Design the backbone of a robot arm, 1,450 mm long between a cast steel head at its front and a steel ring at its rear. Distances run back from the front end, and angles from the top, counterclockwise seen from the front.

It slides through a sleeve of 146 mm bore on two profile rails at ±45 degrees. Each rail is 20 wide and 790 long, centred at 1,062, with 13 M5 screws at 60 pitch; its underside lies 63.5 from the axis. A 20 mm rubber stop with an M6 stud sits at 654 in line with each rail.

Inside run the wrist's shafts. A 96 mm housing reaches 67 in from the front. A bearing holder is pushed in to 732 and held by two M6 screws at ±45 degrees. A key must reach a coupling screw at 34, 105 degrees round; a 20 mm push-in plug with a 24 mm head closes that way.

Allow for 1,350 N m of bending at the front and 500 N m of torsion. Forty a year.

Stiffness matters more than strength, so the tube should be as large as the sleeve allows. I choose 135 x 115 mm honed cylinder tube in S355. It clears the sleeve by 5.5 mm all round, and the 1,350 N m gives only 12 MPa nominal. S355 also welds to the head and the ring. Honed stock saves boring 1.4 m deep, and lets the bearing holder slide down to its place.

The rails lie in grooves 20.02 mm wide and 4 mm deep. Their flanks take the torsion, about 3.9 kN a rail, and set the rails parallel, so the M5 screws only hold down. Six millimetres of wall remain under each rail for those threads. The grooves run out at the rear and end at 632 mm, just past the rubber stops.

They are milled after welding, so that weld distortion doesn't reach the rails. The bearing holder fills the tube's bore and passes neither the head's 96 mm bore nor the ring's 48 mm, so it goes in before the second end is welded; its two screws follow once the grooves are milled. The key's hole has a 26 mm flat round it for the plug's head.

CAD program (build123d, mm):

```python
"""Centre tube. Its front end lies at z = 0 and it runs back toward -z; x is up."""

import math
from build123d import *

SLIP = 0.02  # play of a rail across its groove
PLUG_HOLE, PLUG_SEAT = 20, 26
RAIL_ANGLES = (45, -45)
RAIL_W = 20
RAIL_L = 790
RAIL_PITCH = 60
RAIL_SEAT = 63.5
RAIL_GROOVE = RAIL_W + SLIP
STOP_D = 20
STOP_L = 20
STOP_SUNK = 16
TUBE_D, TUBE_BORE, TUBE_L = 135, 115, 1450
TUBE_RING_T = 12
CASE_Z = -TUBE_L - TUBE_RING_T
REAR_STOP_Z = CASE_Z + STOP_L - STOP_SUNK
RAIL_Z = REAR_STOP_Z + 1 + RAIL_L / 2
FRONT_STOP_Z = RAIL_Z + RAIL_L / 2 + 3 + STOP_D / 2
GROOVE_END = FRONT_STOP_Z + 22
TUBE_PLUG_Z, TUBE_PLUG_ANGLE = -34, 105
DOWN = (Align.CENTER, Align.CENTER, Align.MAX)


def polar(r, angle):
    return r * math.cos(math.radians(angle)), r * math.sin(math.radians(angle))


def facing(point, normal, x_dir=None):
    return Plane(point, x_dir=x_dir, z_dir=normal).location


def radial(angle, radius, z):
    """A place on a round face, looking outward."""
    return facing((*polar(radius, angle), z), (*polar(1, angle), 0), (0, 0, 1))


def holes(places, d, depth, above=0):
    with Locations(*[place * Pos(0, 0, above) for place in places]):
        Cylinder(d / 2, depth + above, align=DOWN, mode=Mode.SUBTRACT)


RAIL_COUNT = int((RAIL_L - 12) // RAIL_PITCH) + 1
RAIL_HOLES = [(k - (RAIL_COUNT - 1) / 2) * RAIL_PITCH for k in range(RAIL_COUNT)]
STEADY_Z = RAIL_Z + RAIL_HOLES[-1] - RAIL_PITCH / 2
STEADY_SCREWS = [radial(angle, RAIL_SEAT, STEADY_Z) for angle in RAIL_ANGLES]  # under the rails
TUBE_PLUG = radial(TUBE_PLUG_ANGLE, TUBE_D / 2 - 1.5, TUBE_PLUG_Z)


def rail_groove(angle):
    length = TUBE_L + GROOVE_END + RAIL_W
    with BuildSketch(radial(angle, RAIL_SEAT, GROOVE_END - length / 2)) as groove:
        RectangleRounded(length, RAIL_GROOVE, 9)
    return groove.sketch


with BuildPart() as tube:
    with BuildSketch():
        Circle(TUBE_D / 2)
        Circle(TUBE_BORE / 2, mode=Mode.SUBTRACT)
    extrude(amount=-TUBE_L)
    for angle in RAIL_ANGLES:
        extrude(rail_groove(angle), TUBE_D / 2 - RAIL_SEAT + 1, mode=Mode.SUBTRACT)
    holes([radial(angle, RAIL_SEAT, RAIL_Z + z) for angle in RAIL_ANGLES for z in RAIL_HOLES], 5, 10)
    holes([radial(angle, RAIL_SEAT, FRONT_STOP_Z) for angle in RAIL_ANGLES] + STEADY_SCREWS, 6, 10)
    holes([TUBE_PLUG], PLUG_HOLE, 12)
    holes([TUBE_PLUG], PLUG_SEAT, 0, above=3)

result = tube.part
```
